- Seals the top of a jack's oil store, where a screwed cap clamps a steel shell.
- Above it is the cap's flat collar, 69 mm outside. The cap's skirt, 62.5 mm in diameter, passes down through it.
- Below it is the shell's rim, whose end face slopes inward and down: outer edge 67.6 mm in diameter, inner edge 65.2 mm and 1.6 mm lower.
- The cap turns against it while being tightened to 60 N m, which clamps with roughly 5 kN.
- Oil at about atmospheric pressure, −20 to 40 °C; rain and dirt outside.
- The height between collar and rim is free.
- 50,000 a year.

A flat washer would touch the sloping rim only along its outer edge, so I make the gasket a wedge that matches the whole slope. It is 1 mm thick at the outside and 2.6 mm at the inside. The thick part drops into the shell's mouth and centres the shell on the cap.

PA6 is firm enough to take about 5 kN: that is 11 MPa on the 475 mm² top face and 19 MPa on the sloping rim, which covers only 257 mm² seen from above, while moist PA6 yields at 40 MPa or so. It is also slippery enough for the cap to turn on it. It is moulded, since a wedge cannot be punched from sheet.

The bore is 63 mm, 0.25 mm clear of the skirt on each side, so the gasket slides on freely. The outside ends flush with the shell's outer edge at 67.6 mm, under the shelter of the collar.

CAD program (FreeCAD, mm):

```python
"""Upper gasket."""

from math import cos, radians, sin

import FreeCAD as App
import Part
from FreeCAD import Vector

SHELL_D, SHELL_T, SHOULDER_R, SHOULDER_ANGLE = 83, 2, 20, 52
UPPER_GASKET_T = 1
SKIRT_D = 62.5
SHELL_MOUTH = [(SHELL_D - 2 * SHOULDER_R + 2 * r * cos(radians(SHOULDER_ANGLE)), (r - SHOULDER_R) * sin(radians(SHOULDER_ANGLE)) - UPPER_GASKET_T)
               for r in (SHOULDER_R, SHOULDER_R - SHELL_T)]  # outer and inner edge, under the cap's collar


def turned(*outline):
    """A solid of revolution about z through the points (diameter, z)."""
    points = [Vector(d / 2, 0, z) for d, z in outline]
    profile = Part.Face(Part.makePolygon(points + points[:1]))
    return profile.revolve(Vector(0, 0, 0), Vector(0, 0, 1), 360)


# A wedge between the cap's skirt and the shell's mouth, its top at z = 0
inside, ((outside, _), (_, low)) = SKIRT_D + 0.5, SHELL_MOUTH

result = turned((inside, 0), (outside, 0), *SHELL_MOUTH, (inside, low))
Part.show(result)
```
